Design the outer side wall of the cover round one robot drive. It keeps hands and carton dust off the gearbox and carries a small control plate. Datum: robot axis x 0, shoulder height z 0, y along the shoulder axis.

- Lid above: lower edge at z 78, flank at x 250.5; the wall should look flush with it.
- Lower plate: underside at z −112, reaching out to x 220, with M5 threads at x 100 and 208, y −66 and −124. The inner wall's foot ends at x 60 under it.
- The arm's slot begins at y −37; the edge there must not be raw.
- A rounded end wall joins at y −342. From there to y −143 a separate belly takes over below z 0.
- Control plate at y −60: M3 screws at z ±31, a Ø7 button at z −6 and a Ø5 lamp at z 16.

The belly, the end wall and the inner wall are glued up with it into one cover, so it carries most of their weight besides its own, and takes knocks. 600 a year.

One 3 mm ABS sheet, cut flat and bent hot, does this without a deep mould. Its outer face stands at x 250, half a millimetre inside the lid's edge, and its top leaves a 1 mm gap under the lid.

At the arm's slot the sheet turns inward round a 6 mm radius and makes a lip 24 mm wide. This stiffens the free edge and hides it. Below, the sheet turns under the lower plate round a 28 mm radius and runs in to x 62, about 2 mm short of the neighbouring foot. The lip's own bend stops 3 mm above the start of that one, because the two bends would otherwise tear the corner. If the whole lip ended there, it would leave a hole about 27 by 28 mm between its end, the bend and the lower plate, through which a finger or dust reaches the gearbox. So the lip runs on below z −84 as a flat tongue from x 226 to 244, its end cut to the curve of the 28 mm bend and 3 mm free of the foot. The gaps that remain, 3 to 5 mm at the foot and up to 7 mm beside the lower plate, are too narrow for a finger to reach the gearbox, though a little dust can still pass. The foot's edge at y −43 would be raw as cut, so the edges of both tongue and foot are rounded by 1 mm.

Behind y −143 the wall ends just above z 0, where the belly begins. The four screw holes are 6.6 mm for M5, which takes up the spread of hand-bent sheet. The control plate's holes are cut in the same sheet.

The part in CadQuery (millimetres):

```python
"""Cover wall. The lobe's outer face, with a lip at the arm's slot and a leg that turns under the lower plate. z = 0 is the shoulder axis."""

import math
import cadquery as cq

SHOULDER_Z = 1650
CLEAR = {3: 3.4, 4: 4.5, 5: 5.5, 6: 6.6, 8: 9, 10: 11, 12: 13.5}
FRAME_HEIGHT = 1900
TUBE = 100
POST_LENGTH = FRAME_HEIGHT - TUBE
PAD_THICK = 15
FLANGE_THICK, BASE_THICK, BRACKET_HEIGHT, LOWER_THICK = 20, 25, 186, 16
FLANGE_TOP = POST_LENGTH - PAD_THICK
BASE_TOP = FLANGE_TOP - FLANGE_THICK
BRACKET_TOP = BASE_TOP - BASE_THICK
BRACKET_FOOT = BRACKET_TOP - BRACKET_HEIGHT
LOWER_Z = BRACKET_FOOT - LOWER_THICK
SLOT_SIDE = -37
FLAP_SCREWS = [(x, y) for x in (100, 208) for y in (-66, -124)]
LOBE_FACE, LOBE_END_Y = 250, -342
SKIN = 3
LID_WALL = 2.9
SEAM = 0.1
LID_HEIGHT = 40
LID_SEAM = 1
LID_TOP = BASE_TOP + LID_WALL
WALL_TOP = LID_TOP - LID_HEIGHT - LID_SEAM
LIP_X, LIP_BEND, BOWL_Y, FLAP_R, FLAP_SEAM_X = 226, 6, -143, 28, 62
BOX_DEPTH = SHOULDER_Z - LOWER_Z + SKIN
BADGE_Y = -60
BADGE_SCREW = 31
LAMP_Z = 16
BUTTON_Z = -6
BUTTON_HOLE, LAMP_HOLE = 7.2, 5.2

WALL_RISE, FLAP_Z = WALL_TOP - SHOULDER_Z, FLAP_R - BOX_DEPTH
OUTER_FLAP = LOBE_FACE - FLAP_SEAM_X
LEG_Y = BOWL_Y + SEAM
LIP_RELIEF, TONGUE_CORNER, EDGE_ROUND = 3, 3, 1
BADGE_SCREWS = [(0, -BADGE_SCREW), (0, BADGE_SCREW)]
BADGE_HOLES = [(CLEAR[3], BADGE_SCREWS), (BUTTON_HOLE, [(0, BUTTON_Z)]), (LAMP_HOLE, [(0, LAMP_Z)])]


def free_edge(edge):
    """The long edges of a face under the bend relief; those that join the wall stay square."""
    return edge.Length() > 2 * SKIN and edge.Center().z < FLAP_Z


# A wall's foot: it turns inward under the lower plate. y = 0 is the shoulder axis.
outer = cq.Plane(origin=(LOBE_FACE, LEG_Y, 0), xDir=(-1, 0, 0), normal=(0, 1, 0))
out_mid = FLAP_R * math.sqrt(0.5)
in_mid = (FLAP_R - SKIN) * math.sqrt(0.5)
foot = (
    cq.Workplane(outer)
    .moveTo(0, FLAP_Z)
    .threePointArc((FLAP_R - out_mid, FLAP_Z - out_mid), (FLAP_R, -BOX_DEPTH))
    .lineTo(OUTER_FLAP, -BOX_DEPTH)
    .lineTo(OUTER_FLAP, SKIN - BOX_DEPTH)
    .lineTo(FLAP_R, SKIN - BOX_DEPTH)
    .threePointArc((FLAP_R - in_mid, FLAP_Z - in_mid), (SKIN, FLAP_Z))
    .close()
    .extrude(SLOT_SIDE - LIP_BEND - LEG_Y)
)
foot = foot.faces(">Y").edges().filter(free_edge).fillet(EDGE_ROUND)

# The lip runs on past its bend to close the corner beside the lower plate, and ends on the curve of the foot's bend.
foot_bend = (
    cq.Workplane("XZ", origin=(LOBE_FACE - FLAP_R, SLOT_SIDE, FLAP_Z))
    .circle(FLAP_R)
    .extrude(SKIN)
)
tongue = (
    cq.Workplane("XY")
    .box(LOBE_FACE - LIP_X - LIP_BEND, SKIN, FLAP_R + LIP_RELIEF, centered=False)
    .translate((LIP_X, SLOT_SIDE - SKIN, -BOX_DEPTH))
    .intersect(foot_bend)
)
tongue = tongue.edges("|Y").filter(lambda e: e.Center().z < FLAP_Z).fillet(TONGUE_CORNER)
tongue = tongue.faces("<Y or >Y").edges().filter(free_edge).fillet(EDGE_ROUND)

wall = (
    cq.Workplane("XY", origin=(0, 0, FLAP_Z))
    .moveTo(LOBE_FACE, LOBE_END_Y)
    .lineTo(LOBE_FACE, SLOT_SIDE - LIP_BEND)
    .tangentArcPoint((LOBE_FACE - LIP_BEND, SLOT_SIDE), relative=False)
    .lineTo(LIP_X, SLOT_SIDE)
    .lineTo(LIP_X, SLOT_SIDE - SKIN)
    .lineTo(LOBE_FACE - LIP_BEND, SLOT_SIDE - SKIN)
    .tangentArcPoint((LOBE_FACE - SKIN, SLOT_SIDE - LIP_BEND), relative=False)
    .lineTo(LOBE_FACE - SKIN, LOBE_END_Y)
    .close()
    .extrude(WALL_RISE - FLAP_Z)
)
# the bowl's opening
wall = wall.cut(
    cq.Workplane("XY")
    .box(SKIN, LEG_Y - LOBE_END_Y, SEAM - FLAP_Z, centered=False)
    .translate((LOBE_FACE - SKIN, LOBE_END_Y, FLAP_Z))
)
# bend relief under the lip
wall = wall.cut(
    cq.Workplane("XY")
    .box(LOBE_FACE - LIP_X, LIP_BEND, LIP_RELIEF, centered=False)
    .translate((LIP_X, SLOT_SIDE - LIP_BEND, FLAP_Z))
)
wall = wall.union(foot).union(tongue)

wall = wall.cut(
    cq.Workplane("XY", origin=(0, 0, -BOX_DEPTH))
    .pushPoints(FLAP_SCREWS)
    .circle(CLEAR[6] / 2)
    .extrude(SKIN)
)
for d, points in BADGE_HOLES:
    wall = wall.cut(
        cq.Workplane("YZ", origin=(LOBE_FACE - SKIN, BADGE_Y, 0))
        .pushPoints(points)
        .circle(d / 2)
        .extrude(SKIN)
    )

result = wall
```
